When the cover of a lifting robot is off, leads and hands must still be kept away from the side, top, front and rear of the lift's crank. The crank, 110 mm in diameter, turns on the left of a 25 mm thick upright bracket that stands lengthwise in the robot. Measured from the crank axis and the bracket's left face, the bracket's top edge is 68 mm up and has two M4 threads, 35 mm before and behind the axis and 12.5 mm in from the face. The crank pin reaches 53 mm out from the face. A connecting rod leaves rearward; 68 mm behind the axis its top stays 6 mm or more below axis height. A pin head on its far end comes as near as 70 mm behind the axis, 61 mm out. The fork that holds this end, 15 to 57 mm out, comes as near as 62 mm behind the axis, 31 mm below axis height; at 5 mm above axis height it stays 77 mm behind. A bearing cap, 130 mm square about the axis and 10 mm thick, lies on the bracket's face, and its bolt heads reach 20 mm out. A castor tower, 159 mm in diameter, stands as near as 63.5 mm from the face; its top is 10 mm above axis height. The floor is 70 mm below the axis. One per robot, 200 a year.

The only fixing is the bracket's top edge, so the guard is a lid with three flanges hanging from it. It carries no load: 1.5 mm DC01 sheet, laser cut and bent three times, is enough.

The side flange's inner face is 59 mm from the bracket, 6 mm beyond the crank pin; its outer face is 3 mm from the castor tower. It reaches down to 5 mm above the floor. To the rear it stops 58 mm behind the axis, because the rod's pin head comes to 70 mm and stands further out than the flange.

The rear flange, 68 mm behind the axis and 3 mm clear of the bearing cap, must let the rod pass beneath. It ends 5 mm above axis height, 11 mm clear of the rod's highest position and 6.7 mm clear of the fork. The lid lies on the bracket's full thickness, with two 4.5 mm holes for the screws.

With these two flanges alone, the crank would be open toward the robot's front, 59 mm wide and 138 mm high. So the lid is bent down there into a third flange, its inner face 68 mm before the axis, 3 mm clear of the bearing cap and 11 mm clear of the rod's eye. It is as wide as the rear one and reaches to 5 mm above the floor. The side flange is bent last, with a punch that fits between the other two, 136 mm apart.

At the rear the guard does not keep hands out: under the rear flange 75 mm stay open, while the rod's eye passes 12 mm above the floor, and sheet cannot close the rod's way. So the lid carries a yellow label, 60 x 50 mm: "Crushing hazard. Switch the robot off before reaching in." It sticks ahead of the axis, because the lift's hood hides the lid's rear half. A label warns but does not guard, so this part of the need stays unmet. The lead engineer must choose whether the label is enough, or whether the front cover also gets a switch that stops the lift when it comes off.

CAD program (FreeCAD, mm):

```python
"""Crank guard. Covers the crank's side, top, front and upper rear, also with the front cover off. A warning label sticks on the lid, ahead of the axis.

x points to the robot's rear, y to its right, z up. The crank's axis is at x = -405, z = 105; the bracket's left face is at y = -119.
"""

import math
import FreeCAD as App
import Part
from FreeCAD import Vector

SIDES = (-1, 1)  # toward the robot's front, rear
CLEAR = {3: 3.4, 4: 4.5, 5: 5.5, 6: 6.6, 8: 9.0, 10: 11.0}  # ISO 273 medium
THICK = 20
PLAY = 1
CONROD_Y = -155
CRANK_AT = (-405, 105)
CRANK_T = 25
CRANK_FACE = CONROD_Y + THICK / 2 + PLAY
BRACKET_Y = CRANK_FACE + CRANK_T
BRACKET_T = 25
BRACKET_TOP = CRANK_AT[1] + 68
CRANK_GUARD_T, CRANK_GUARD_SIDE, CRANK_GUARD_FRONT, CRANK_GUARD_BACK = 1.5, (-178, 40), (-473, 40), (-337, 110)  # each flange's inner face, and its hem
CRANK_GUARD_X, CRANK_GUARD_Y, CRANK_GUARD_EDGE = (-470, -347), (-173, -122), -94  # the flanges' ends; the top's inner edge


def rod(d, z0, z1, at=((0, 0),)):
    """Round stock, or a hole, along z at each point."""
    return [Part.makeCylinder(d / 2, z1 - z0, Vector(x, y, z0)) for x, y in at]


def outline(points):
    """A closed outline through (x, y, corner radius)."""
    spots = [Vector(x, y, 0) for x, y, r in points]
    corners = []
    for i, p in enumerate(spots):
        r = points[i][2]
        if not r:
            corners.append((p,))
            continue
        u = (spots[i - 1] - p).normalize()
        v = (spots[(i + 1) % len(spots)] - p).normalize()
        half = u.getAngle(v) / 2
        reach = r / math.tan(half)
        middle = p + (u + v).normalize() * (r / math.sin(half) - r)
        corners.append((p + u * reach, middle, p + v * reach))
    edges = []
    for i, corner in enumerate(corners):
        if len(corner) == 3:
            edges.append(Part.Arc(*corner).toShape())
        edges.append(Part.LineSegment(corner[-1], corners[(i + 1) % len(corners)][0]).toShape())
    return Part.Face(Part.Wire(edges))


def shifted(points, by):
    """An open polyline, moved to its left."""
    normals = [Vector(a[1] - b[1], b[0] - a[0], 0).normalize() for a, b in zip(points, points[1:])]
    spots = [Vector(*p, 0) + (m + n) * (by / (1 + m.dot(n))) for p, m, n in zip(points, [normals[0], *normals], [*normals, normals[-1]])]
    return [(v.x, v.y) for v in spots]


def folded(points, t):
    """The edge view of a sheet, t thick on the left of the line through the points, bent with an inside radius of t."""
    left = [(b[0] - a[0]) * (c[1] - b[1]) - (b[1] - a[1]) * (c[0] - b[0]) > 0 for a, b, c in zip(points, points[1:], points[2:])]
    line = [(*p, r) for p, r in zip(points, [0, *[2 * t if turn else t for turn in left], 0])]
    back = [(*p, r) for p, r in zip(shifted(points, t), [0, *[t if turn else 2 * t for turn in left], 0])]
    return outline(line + back[::-1])


BRACKET_MID = BRACKET_Y + BRACKET_T / 2
CRANK_GUARD_SCREWS = [(CRANK_AT[0] + s * 35, BRACKET_MID) for s in SIDES]

(side, side_hem), (front, front_hem), (back, back_hem) = CRANK_GUARD_SIDE, CRANK_GUARD_FRONT, CRANK_GUARD_BACK
(x0, x1), (y0, y1) = CRANK_GUARD_X, CRANK_GUARD_Y

across = folded([(side, side_hem), (side, BRACKET_TOP), (CRANK_GUARD_EDGE, BRACKET_TOP)], CRANK_GUARD_T)
across.Placement = App.Placement(Vector(x0, 0, 0), App.Rotation(Vector(1, 1, 1), 120))  # x along y, y along z
along = folded([(front, front_hem), (front, BRACKET_TOP), (back, BRACKET_TOP), (back, back_hem)], CRANK_GUARD_T)
along.Placement = App.Placement(Vector(0, y0, 0), App.Rotation(Vector(1, 0, 0), 90))  # y along z

guard = across.extrude(Vector(x1 - x0, 0, 0)).fuse(along.extrude(Vector(0, y1 - y0, 0))).removeSplitter()
for hole in rod(CLEAR[4], BRACKET_TOP, BRACKET_TOP + CRANK_GUARD_T, CRANK_GUARD_SCREWS):
    guard = guard.cut(hole)

result = guard
Part.show(result)
```
